When an installer tightens a power terminal, something must stand between the turning screw and the copper strands, and must come back up when the screw is undone.

Datum: the floor and mouth of the wire box.
- The box is 7.5 mm wide, 9.4 mm high and 25 mm deep, with 2.5 mm corner radii.
- An M6 x 14 set screw comes through its roof, 8 mm in from the mouth. Backed out, its tip is 8.9 mm above the floor. It is turned by a 3 mm hexagon key.
- Outside, a nylon hood leaves 8.5 mm of width, 24.4 mm of height above the floor and 2 mm in front of the mouth.
- At 2.5 N m the screw presses with about 2.1 kN.
- Wires from 5.3 mm² (10 AWG) to 25 mm² must be held.
- Damp air; 100,000 a year.

A strip bent into a stirrup does both jobs. One leg, the tongue, lies under the screw's tip. The other reaches over its head, so a screw that backs out lifts the whole plate.

It is cut, pierced and bent from 1 mm C45, then hardened so that the tongue stays flat under 2.1 kN, and zinc plated against damp. Straight after plating it is baked at about 200 °C, or hydrogen from the bath could crack the hard steel under the screw's lasting load.

The legs are 14.5 mm apart inside, which gives the 14 mm screw 0.5 mm of play. The stirrup is 8 mm wide, so the hood guides it. The tongue is only 6 mm wide: between the box's rounded corners it can sink to about 0.75 mm above the floor. Under 4 mm² is then left, so even a 5.3 mm² wire is firmly caught. The tongue is 15 mm long and runs well past the screw.

A 5 x 4 mm slot in the outer leg passes the key but holds back the screw. The bends have a 1.5 mm inside radius.

CAD program (CadQuery, mm):

```python
"""Pressure plate. Its tongue lies between screw and strands. Its stirrup reaches over the screw's head, which lifts it again.

x = 0 is the tongue's upper face, 8.65 mm above the box's floor when the screw is backed out; +x runs toward the screw's head.
z = 0 is the inside of the stirrup's back, 0.75 mm in front of the box's mouth; +z runs into the box.
"""

import cadquery as cq

PLAY = 0.25
PLATE_W = 6
PLATE_T = 1
PLATE_L = 15
PLATE_BEND = 1.5
STIRRUP_W, STIRRUP_GAP, KEY_HOLE = 8, 0.75, (5, 4)
SCREW_L, SCREW_AT = 14, 8
STIRRUP_H = SCREW_L + 2 * PLAY
KEY_HOLE_AT = SCREW_AT + STIRRUP_GAP - PLAY

inside = (
    cq.Workplane("XY", origin=(STIRRUP_H / 2, 0, 0))
    .box(STIRRUP_H, STIRRUP_W, PLATE_L, centered=(True, True, False))
    .edges("|Y and <Z")
    .fillet(PLATE_BEND)
)
beside_tongue = (
    cq.Workplane("XY", origin=(0, 0, -PLATE_L))
    .rarray(1, PLATE_W + STIRRUP_W, 1, 2)
    .rect(4 * PLATE_BEND, STIRRUP_W)
    .extrude(2 * PLATE_L)
    .edges("|Z")
    .fillet(PLATE_T / 2)
)
key_hole = (
    cq.Workplane("YZ", origin=(STIRRUP_H, 0, KEY_HOLE_AT))
    .slot2D(*KEY_HOLE, angle=90)
    .extrude(PLATE_T)
)

plate = (
    cq.Workplane("XY", origin=(STIRRUP_H / 2, 0, -PLATE_T))
    .box(STIRRUP_H + 2 * PLATE_T, STIRRUP_W, PLATE_L + PLATE_T, centered=(True, True, False))
    .edges("|Y and <Z")
    .fillet(PLATE_BEND + PLATE_T)
    .cut(inside)
    .cut(beside_tongue)
    .cut(key_hole)
)

result = plate
```
